- Drives the last axis of a robot wrist: one turn of this pinion moves the ring gear by one tooth of 30.
- Distances run along the pinion from the ring gear's axis, which it passes at 17 mm.
- Ring: teeth between 47 and 60 mm diameter, cut to match a right-hand helix of 4 mm pitch, with a pitch radius of 6.5 mm and flanks at 30° each side. A hub 29 mm across stands in its middle.
- 60 to 76: needle bearing, running directly on a 15 mm shaft. The pinion is inserted through it, teeth first.
- 98 to 118: matched angular contact pair, 12 mm bore, which takes all thrust.
- 118 to 140: a driving wheel, 12 mm bore, with a key 4 × 4 × 16, held by an M5 screw and washer that also clamps the pair.
- Load: 30 N m at the ring, either way; about 3,150 rpm. In oil.
- 1,500 a year.

The teeth have to pass through a 15 mm needle bearing, so the head is 14.8 mm across. A single-start helix of 4 mm pitch gives 30:1. It runs from 12.5 to 26 mm, which covers the ring's teeth where they pass, at about 16 to 25 mm, and stays over 1 mm clear of the hub.

At 30 N m the thrust is 30 / 0.0191 = 1.6 kN. A collar of 18 mm passes it to the bearing pair, and the wheel's screw clamps the inner rings against it. The shaft stops 0.5 mm short of the wheel's face, so the washer does press on the wheel.

The thin spot is the neck behind the teeth, 10.4 mm, where the threading tool runs out. Thrust off centre and tooth separation together give roughly 200 MPa there. A 5 mm cone leads from it into the 15 mm shank, to avoid a sharp step.

It is turned from 16MnCr5, case-hardened, ground on the bearing seats and lapped with its ring gear.

The model, in CadQuery:

```python
"""J6 hypoid pinion."""

import math
import cadquery as cq

LEAD_IN = 0.5
TIGHT = 0.01  # on the seats of a ball bearing, whose rings also lie against shoulders
PITCH = {5: 0.8}

pitch, radius, addendum = 4, 6.5, 0.9
tip, end, crest, neck = 12.5, 26, 19, 31
B7201_PAIR, HK1516 = (12, 32, 20), (15, 21, 16)  # each wrist pinion: a matched pair back to back for its thrust, and needles behind its teeth

GEAR_FLOOR = 118
PAIR_X = GEAR_FLOOR - B7201_PAIR[2]
WHEEL_SEAT = 22
WHEEL_BORE = 12
FLANK = math.tan(math.radians(30))
ROOT_ROOM = 0.3

WHEEL_KEY = 16
KEY_WIDTH, KEY_DEPTH = 4, 2.5
WRIST_KEY = GEAR_FLOOR + 2.5
PINION_END = GEAR_FLOOR + WHEEL_SEAT - 0.5
END_THREAD = 5

root, top = radius - addendum - ROOT_ROOM, radius + addendum + 0.2

# The toothed end of a pinion, the neck that its threading tool runs out in, and the cone that leads from the neck into the shank.
# Its head passes through the needle bearing, and the wheel's screw clamps the pair's inner rings against its collar.
head_r = radius + addendum
neck_r = root - 0.1
shank_r = HK1516[0] / 2
collar_r = 18 / 2
seat_r = (B7201_PAIR[0] + TIGHT) / 2
blank = [
    (0, tip),
    (head_r - LEAD_IN, tip),
    (head_r, tip + LEAD_IN),
    (head_r, end - LEAD_IN),
    (head_r - LEAD_IN, end),
    (neck_r, end),
    (neck_r, neck),
    (shank_r, neck + 5),
    (shank_r, PAIR_X - 18),
    (collar_r - LEAD_IN, PAIR_X - 18),
    (collar_r, PAIR_X - 18 + LEAD_IN),
    (collar_r, PAIR_X - LEAD_IN),
    (collar_r - LEAD_IN, PAIR_X),
    (seat_r, PAIR_X),
    (seat_r, PINION_END - LEAD_IN),
    (seat_r - LEAD_IN, PINION_END),
    (0, PINION_END),
]
pinion = (
    cq.Workplane("XZ")
    .polyline(blank)
    .close()
    .revolve(360, (0, 0), (0, 1))
    .rotate((0, 0, 0), (0, 0, 1), 45)
)


def half(r):
    return pitch / 4 + (r - radius) * FLANK


# One turn of the thread groove, cut again at every pitch along the head
groove = (
    cq.Workplane("XZ")
    .polyline([(root, -half(root)), (top, -half(top)), (top, half(top)), (root, half(root))])
    .close()
    .sweep(cq.Workplane(obj=cq.Wire.makeHelix(pitch, pitch, radius)), isFrenet=True)
)
levels = [crest + (k + 0.5) * pitch for k in range(-3, 2)]
for z in levels:
    pinion = pinion.cut(groove.translate((0, 0, z)))

# For a parallel key to DIN 6885 A
key_seat = (
    cq.Workplane("YZ", origin=(WHEEL_BORE / 2, 0, WRIST_KEY + WHEEL_KEY / 2))
    .slot2D(WHEEL_KEY, KEY_WIDTH, 90)
    .extrude(-KEY_DEPTH)
)

# Thread for the wheel's screw, with the tapping drill's room below it
depth = 2.5 * END_THREAD
end_thread = (
    cq.Workplane("XY", origin=(0, 0, PINION_END))
    .circle(END_THREAD / 2)
    .extrude(-depth)
    .union(
        cq.Workplane("XY", origin=(0, 0, PINION_END))
        .circle((END_THREAD - PITCH[END_THREAD]) / 2)
        .extrude(-(depth + 2 * PITCH[END_THREAD]))
    )
)

result = pinion.cut(key_seat).cut(end_thread)
```
